A tray for folded shirts, 487 mm long, stands out from a machine and folds down by 90° when not in use. Design the arm under its near edge. Origin at the pivot: u outward, z up, y inward from the supporting bracket's inner face.
- Pivot: 8 mm shoulder, 4 mm long.
- Tray: underside z 15, from u −20 to 467; M4 inserts at y 11, u 25, 215 and 405.
- Index pin, 6 mm, sprung, in the bracket at z −50. It must hold the tray out and folded, and slide on the arm in between.
- Cabinet cover: 28 mm behind the pivot. Whatever swings inward when the tray folds passes a slot that is free for y 0 to 3.1.

This arm carries half of tray and pile: 57 N at u 223. Dry room. 150 a year.

The arm needs an upright web for pivot and pin, and a flat top to screw the tray on. A bent angle of 2 mm S235 gives both from one blank; it is laser-cut and zinc plated. The web stands 0.3 mm off the bracket, so it stays within the 3.1 mm of the slot.

Round the pivot the web grows into part of a disc of 60 mm radius. The index pin slides on it while the tray swings. Two 6.3 mm holes, 50 mm from the pivot and 90° apart, catch the pin with the tray out and folded. Holding the tray out loads the pin with 57 × 223 / 50 = 254 N, which presses on the 2 mm sheet with 21 MPa.

Outward, the web tapers to 18 mm at the tip, as the bending falls off there. Just beyond the disc it is 39 mm deep and sees about 13 MPa. The top flange is 26 mm wide and runs for 440 mm.

The part in CadQuery (millimetres):

```python
"""Near tray arm. The index pin rides on its quadrant, and drops in with the tray out or folded.

Drawn where it sits in the machine: the brief's origin is at (-575, -189, 665), its u runs toward -x, its y toward +y and its z up."""

import cadquery as cq

TRAY_Z = 690
TRAY_T = 10
CARRIAGE_HALF = 189
PIVOT_X, PIVOT_Z, LATCH_DROP = -575, TRAY_Z - 25, 50  # the tray folds down to 53 beyond the cabinet
ARM_T = 2
PIVOT_D = 8
LATCH_D = 6.3
ARM_X, ARM_FLANGE, ARM_TIP_H, ARM_ROOT_H, QUADRANT_R = (-1000, -560), 26, 18, 43, LATCH_DROP + 10
ARM_Y = CARRIAGE_HALF - 0.3
TRAY_SCREWS = [(x, 178) for x in (-600, -790, -980)]
CLEAR = {2.5: 2.9, 3: 3.4, 4: 4.5, 5: 5.5, 6: 6.6, 8: 9}

side = -1

under, (tip, root), heel = TRAY_Z - TRAY_T, ARM_X, PIVOT_Z - QUADRANT_R - 5
outside = side * ARM_Y
web = cq.Workplane("XZ", origin=(0, outside, 0))  # normal points outward, toward -y

# folded sheet: upright web with the flange under the tray, inside bend radius ARM_T
arm = (
    cq.Workplane("YZ", origin=(tip, 0, 0))
    .moveTo(outside, heel)
    .lineTo(outside, under - 2 * ARM_T)
    .tangentArcPoint((2 * ARM_T, 2 * ARM_T))
    .lineTo(outside + ARM_FLANGE, under)
    .lineTo(outside + ARM_FLANGE, under - ARM_T)
    .lineTo(outside + 2 * ARM_T, under - ARM_T)
    .tangentArcPoint((-ARM_T, -ARM_T))
    .lineTo(outside + ARM_T, heel)
    .close()
    .extrude(root - tip)
)

# the web tapers toward the tip, leaving the quadrant round the pivot
quadrant = web.moveTo(PIVOT_X, PIVOT_Z).circle(QUADRANT_R).extrude(-ARM_T)
waste = (
    web.polyline([(tip, under - ARM_TIP_H), (tip, heel), (root, heel), (root, under - ARM_ROOT_H)])
    .close()
    .extrude(-ARM_T)
    .cut(quadrant)
)

arm = (
    arm.cut(waste)
    .copyWorkplane(web)
    .pushPoints([(PIVOT_X, PIVOT_Z)])
    .hole(PIVOT_D, ARM_T)
    .copyWorkplane(web)
    .pushPoints([(PIVOT_X, PIVOT_Z - LATCH_DROP), (PIVOT_X - LATCH_DROP, PIVOT_Z)])
    .hole(LATCH_D, ARM_T)
    .copyWorkplane(cq.Workplane("XY", origin=(0, 0, under)))
    .pushPoints([(x, side * y) for x, y in TRAY_SCREWS])
    .hole(CLEAR[4], ARM_T)
)

result = arm
```
